This is the main shell of a welding turntable's control box, 300 a year; a removable cover closes top and left. Positions are in mm from the front right lower corner. Front, leftward and up: 22 × 28 rockers at 21, 56 and 91, height 184; a 9 mm speed control at (91, 121); 16 mm buttons at (56, 121) and (21, 121); a 45 mm square timer at (56, 52). Rear: 16 mm sockets with flats 15 apart at 97, heights 60, 100 and 140; a 28 × 32 mains inlet at (62, 200) with screws 40 apart. Right wall, rearward and up: M3 supply screws at (143, 98), (180, 98) and (143, 176); M4 driver screws at (207, 13) and (207, 125); an M4 screw at (58, 227), in a clinch nut, that earths the box. Floor: a board on four M3 screws, 62 × 74 apart, centred 72 left and 135 back. The units shed 20 W; grinding dust must stay out.

Dust rules out vents, so the walls must shed the heat. A steel box of 114 × 235 × 241 mm has 0.22 m² of surface; at 8 W/m²K, 20 W warms it by about 11 degrees. The supply and driver screw flat to the right wall.

I fold the shell from one laser-cut blank of 1.21 mm DC01. The right wall is the base, and front, rear and floor fold from it. Top and left stay open, so a fitter can reach every unit. Lips 20 mm wide stiffen the top edges and the floor's left edge, and hold clinch nuts for the cover's six M4 screws. The lips are folded first, while the blank is still flat enough for the press.

The socket holes have flats, so the sockets can't turn. An 8 mm hole in the floor's lip lets a screwdriver through to the driver's lower screw. The right wall also has two keyholes, which let dust in unless they are plugged.

Unsealed, the folds would let dust in too. The floor stops 1.5 mm short of the front and rear walls, along about 110 mm each; the lower right corners, at the ends of these seams, have notches 4.4 mm long and 2.7 mm high, and the upper corners have notches up to 21 mm long and 2.4 mm high under the cover. So after painting and before the units go in, both floor seams and all the corner notches are filled from inside with polyurethane sealant. Tape on the outside holds it flush with the walls and lips until it cures, so that the cover still seats. I don't use silicone, because its vapour can foul the contacts of the switches.

The part in CadQuery (millimetres):

```python
"""Box body. The right wall, with panel, rear wall and floor folded from it; their lips take the cover."""

import cadquery as cq

CLEARANCE = {3: 3.4, 4: 4.5, 5: 5.5, 6: 6.6, 8: 9, 10: 11}  # holes for metric screws
BOX_W, BOX_D, BOX_H, SHEET, SHEET_R = 114, 235, 241, 1.21, 1.2
BEND = SHEET + SHEET_R
LIP, CORNER_GAP = 20, 0.3
PANEL_X, PANEL_PITCH = -56, 35
PANEL_XS = [PANEL_X + k * PANEL_PITCH for k in (-1, 0, 1)]
ROCKER_Z, BUTTON_Z, TIMER_Z = 184, 121, 52
ROCKER_CUT, TIMER_CUT, BUTTON_HOLE, POT_HOLE = (22.2, 28.2), 45.2, 16.2, 9.2
KEYHOLES, KEYHOLE_D, KEYHOLE_W, KEYHOLE_RISE = [(37.5, 39.5), (37.5, 176)], 10, 5.5, 7.5
TOP_SCREWS = [(-82, 12), (-11, 36), (-11, BOX_D - 36), (-53, BOX_D - 12)]
SIDE_SCREWS = [(50, 12), (BOX_D - 50, 12)]
CLINCH_HOLE = 5.4
STANDOFF_HOLE = 4.2
EARTH_AT = (58, 227)
SUPPLY_SCREWS = [(143, 98), (180, 98), (143, 176)]
DRIVER_AT = (207, 69)
DRIVER_PITCH = 112
DRIVER_SCREWS = [(DRIVER_AT[0], DRIVER_AT[1] + s * DRIVER_PITCH / 2) for s in (-1, 1)]
ACCESS_D = 8  # lets a screwdriver through the floor's lip to the driver's lower screw
SOCKET_X, SOCKET_ZS, SOCKET_FLATS = -97, (60, 100, 140), 15  # motor with 6 pins, pedal with 3, welder with 2
INLET_AT, INLET_CUT, INLET_PITCH = (-62, 200), (28.4, 32.4), 40  # IEC 60320 C14
BOARD_AT = (-72, 135)
BOARD_HOLES = (62, 74)


def square_of(a, b):
    return [(i * a / 2, j * b / 2) for i, j in ((1, 1), (-1, 1), (-1, -1), (1, -1))]


def folded(workplane, corners, length):
    """A strip with square folds. Its outer face runs anticlockwise through the corners."""
    corners = [cq.Vector(*c) for c in corners]
    ways = [(b - a).normalized() for a, b in zip(corners, corners[1:])]
    lefts = [cq.Vector(-w.y, w.x) * SHEET for w in ways]
    outer = [(c - a * BEND, c + b * BEND) for c, a, b in zip(corners[1:-1], ways, ways[1:])]
    inner = [(end + b, start + a) for (start, end), a, b in zip(outer, lefts, lefts[1:])]

    section = workplane.moveTo(corners[0].x, corners[0].y)
    for start, end in outer:
        section = section.lineTo(start.x, start.y).tangentArcPoint(end, relative=False)
    tip = corners[-1] + lefts[-1]
    section = section.lineTo(corners[-1].x, corners[-1].y).lineTo(tip.x, tip.y)
    for start, end in reversed(inner):
        section = section.lineTo(start.x, start.y).tangentArcPoint(end, relative=False)
    tip = corners[0] + lefts[0]
    return section.lineTo(tip.x, tip.y).close().extrude(length)


INLET_SCREWS = [(INLET_AT[0] + s * INLET_PITCH / 2, INLET_AT[1]) for s in (-1, 1)]
BOARD_SCREWS = [(BOARD_AT[0] + x, BOARD_AT[1] + y) for x, y in square_of(*BOARD_HOLES)]
WALL_HOLES = [(EARTH_AT, CLINCH_HOLE), *[(p, CLEARANCE[3]) for p in SUPPLY_SCREWS], *[(p, CLEARANCE[4]) for p in DRIVER_SCREWS]]
BOX_CORNER, BOX_EDGE = BEND + CORNER_GAP, BEND + 2  # where a fold ends, and where a flange widens past its relief; sealant fills the gaps after painting


def panel_cutouts():
    panel = cq.Workplane("XZ")
    return (
        panel.pushPoints([(x, ROCKER_Z) for x in PANEL_XS]).rect(*ROCKER_CUT).extrude(-SHEET)
        .union(panel.pushPoints([(PANEL_XS[0], BUTTON_Z)]).circle(POT_HOLE / 2).extrude(-SHEET))
        .union(panel.pushPoints([(x, BUTTON_Z) for x in PANEL_XS[1:]]).circle(BUTTON_HOLE / 2).extrude(-SHEET))
        .union(panel.pushPoints([(PANEL_X, TIMER_Z)]).rect(TIMER_CUT, TIMER_CUT).extrude(-SHEET))
    )


def rear_cutouts():
    rear = cq.Workplane("XZ", origin=(0, BOX_D, 0))
    flats = rear.pushPoints([(SOCKET_X, 0)]).rect(SOCKET_FLATS + 0.2, 2 * BOX_H).extrude(SHEET)
    return (
        rear.pushPoints([(SOCKET_X, z) for z in SOCKET_ZS]).circle(BUTTON_HOLE / 2).extrude(SHEET)
        .intersect(flats)  # flats keep the sockets from turning
        .union(rear.pushPoints([INLET_AT]).rect(*INLET_CUT).extrude(SHEET))
        .union(rear.pushPoints(INLET_SCREWS).circle(STANDOFF_HOLE / 2).extrude(SHEET))
    )


def wall_cutouts():
    wall = cq.Workplane("YZ")
    slots = [(y, z + KEYHOLE_RISE / 2) for y, z in KEYHOLES]
    cutouts = (
        wall.pushPoints(KEYHOLES).circle(KEYHOLE_D / 2).extrude(-SHEET)
        .union(wall.pushPoints(slots).slot2D(KEYHOLE_RISE + KEYHOLE_W, KEYHOLE_W, 90).extrude(-SHEET))
    )
    for at, d in WALL_HOLES:
        cutouts = cutouts.union(wall.pushPoints([at]).circle(d / 2).extrude(-SHEET))
    return cutouts


body = folded(
    cq.Workplane("XY", origin=(0, 0, BOX_CORNER)),
    [(-BOX_W, 0), (0, 0), (0, BOX_D), (-BOX_W, BOX_D)],
    BOX_H - BEND - BOX_CORNER,
)
body = body.union(folded(
    cq.Workplane("XZ", origin=(0, BOX_CORNER, 0)),
    [(-BOX_W, LIP), (-BOX_W, 0), (0, 0), (0, LIP)],
    -(BOX_D - 2 * BOX_CORNER),
))
body = body.union(folded(
    cq.Workplane("XZ", origin=(0, BOX_EDGE, 0)),
    [(0, BOX_H - LIP), (0, BOX_H), (-LIP, BOX_H)],
    -(BOX_D - 2 * BOX_EDGE),
))
for corners in (
    [(LIP, BOX_H), (0, BOX_H), (0, BOX_H - LIP)],
    [(BOX_D, BOX_H - LIP), (BOX_D, BOX_H), (BOX_D - LIP, BOX_H)],
):
    lips = cq.Workplane("YZ", origin=(-BOX_W + BEND, 0, 0))
    body = body.union(folded(lips, corners, BOX_W - BEND - LIP - 1))
for y in (0, BOX_D - SHEET):
    flange = cq.Workplane("XY").box(BOX_W - BOX_EDGE, SHEET, BOX_CORNER, centered=False)
    body = body.union(flange.translate((-BOX_W, y, 0)))

body = body.cut(panel_cutouts()).cut(rear_cutouts()).cut(wall_cutouts())

top = cq.Workplane("XY", origin=(0, 0, BOX_H))
side = cq.Workplane("YZ", origin=(-BOX_W, 0, 0))
floor = cq.Workplane("XY")
body = (
    body.cut(top.pushPoints(TOP_SCREWS).circle(CLINCH_HOLE / 2).extrude(-SHEET))
    .cut(side.pushPoints(SIDE_SCREWS).circle(CLINCH_HOLE / 2).extrude(SHEET))
    .cut(side.pushPoints(DRIVER_SCREWS[:1]).circle(ACCESS_D / 2).extrude(SHEET))
    .cut(floor.pushPoints(BOARD_SCREWS).circle(STANDOFF_HOLE / 2).extrude(SHEET))
)

result = body
```
